Ahead of the first roller brush of a scrubbing head, water with detergent must wet the floor evenly over the brush's width.

Datum: the brush's axis at mid-length; x left, y rearward.

- Brush: 150 mm across, 850 mm long.
- The hood's front wall has its outer face at y −85. The distributor lies ahead of it.
- The head's end plates have inner faces at x ±428.
- A hose nipple with a 7.8 mm spigot enters from above at x 145.
- Flow: up to 7 l/min.
- The floor is 75 mm below the axis.
- Alkaline detergent, hard water, knocks from debris.
- 300 machines a year, one each.

For even wetting, the pressure lost along the bar must be small against that lost in the jets. A square tube of 15 × 15 × 1.5 mm has 144 mm² inside. At 7 l/min the water moves at under 1 m/s in it, but leaves twelve 2 mm jets (38 mm²) at about 3 m/s, so the first and the last jet give nearly the same. At much lower flow a cross slope will show.

The jets stand 70 mm apart, from −385 to 385 mm, in the underside, so the bar also drains through them.

Stainless 304 tube is sawn to 856 mm and drilled. The head's end plates close its ends when it is welded between them, which saves caps. Flat sides suit both the hood's wall and the nipple, which is welded over an 8.1 mm hole.

CAD program (build123d, mm):

```python
"""Spray bar. Here z runs left along the bar from its right end (the brief's x -428); x points rearward and y up, from the middle of its section."""

import math
from build123d import *

BACK = (0, 1, 0)
FORE = (0, -1, 0)
CUT = Mode.SUBTRACT


def outline(plane, points, r=0):
    """A closed sketch through points (u, v), or (u, v, corner radius); r rounds the other corners."""
    corners = []
    for before, here, after in zip(points[-1:] + points[:-1], points, points[1:] + points[:1]):
        p, radius = Vector(here[:2]), here[2] if len(here) > 2 else r
        a, b = (Vector(before[:2]) - p).normalized(), (Vector(after[:2]) - p).normalized()
        half = math.radians(a.get_angle(b)) / 2
        run = radius / math.tan(half)
        corners.append([p + a * run, p + (a + b).normalized() * (radius / math.sin(half) - radius), p + b * run] if radius else [p])
    edges = []
    for corner, following in zip(corners, corners[1:] + corners[:1]):
        if len(corner) == 3:
            edges.append(Edge.make_three_point_arc(*corner))
        if (following[0] - corner[-1]).length > 1e-6:
            edges.append(Edge.make_line(corner[-1], following[0]))
    return plane * Face(Wire(edges))


def prism(plane, start, end, points, r=0, mode=Mode.ADD):
    """Extrudes a sketch from start to end along its plane's normal."""
    return extrude(outline(plane.offset(start), points, r), end - start, dir=plane.z_dir, mode=mode)


def upright(z0, z1, points, r=0, mode=Mode.ADD):
    """Extrudes a plan (x, y)."""
    return prism(Plane.XY, z0, z1, points, r, mode)


def rod(d, z0, z1, mode=Mode.ADD):
    """A cylinder along z, at each of the current locations."""
    with Locations((0, 0, (z0 + z1) / 2)):
        return Cylinder(d / 2, abs(z1 - z0), mode=mode)


def drill(sites, d, depth=30, start=1):
    """Holes that begin just above each site and go against its z."""
    with Locations(*sites):
        rod(d, start, -depth, CUT)


def rect(u0, u1, v0, v1):
    return [(u0, v0), (u1, v0), (u1, v1), (u0, v1)]


def square(w, h):
    return rect(-w / 2, w / 2, -h / 2, h / 2)


def site(point, way, x_dir=None):
    """A place whose z points the given way; for a screw, out of the face under its head."""
    return (Plane(point, x_dir, way) if x_dir else Plane(origin=point, z_dir=way)).location


HOOD_X = 428


def box_tube(length, w, h, wall):
    upright(0, length, square(w, h), 1.5 * wall)
    upright(0, length, square(w - 2 * wall, h - 2 * wall), 0.5 * wall, CUT)


NIPPLE_X = 145
SPRAY = (15, 15, 1.5)
JETS, SPRAY_INLET = [site((0, -SPRAY[1] / 2, HOOD_X + x), FORE) for x in range(-385, 386, 70)], site((0, SPRAY[1] / 2, HOOD_X + NIPPLE_X), BACK)

with BuildPart() as p:
    box_tube(2 * HOOD_X, *SPRAY)
    drill(JETS, 2, 3)
    drill([SPRAY_INLET], 8.1, 3)

result = p.part
```
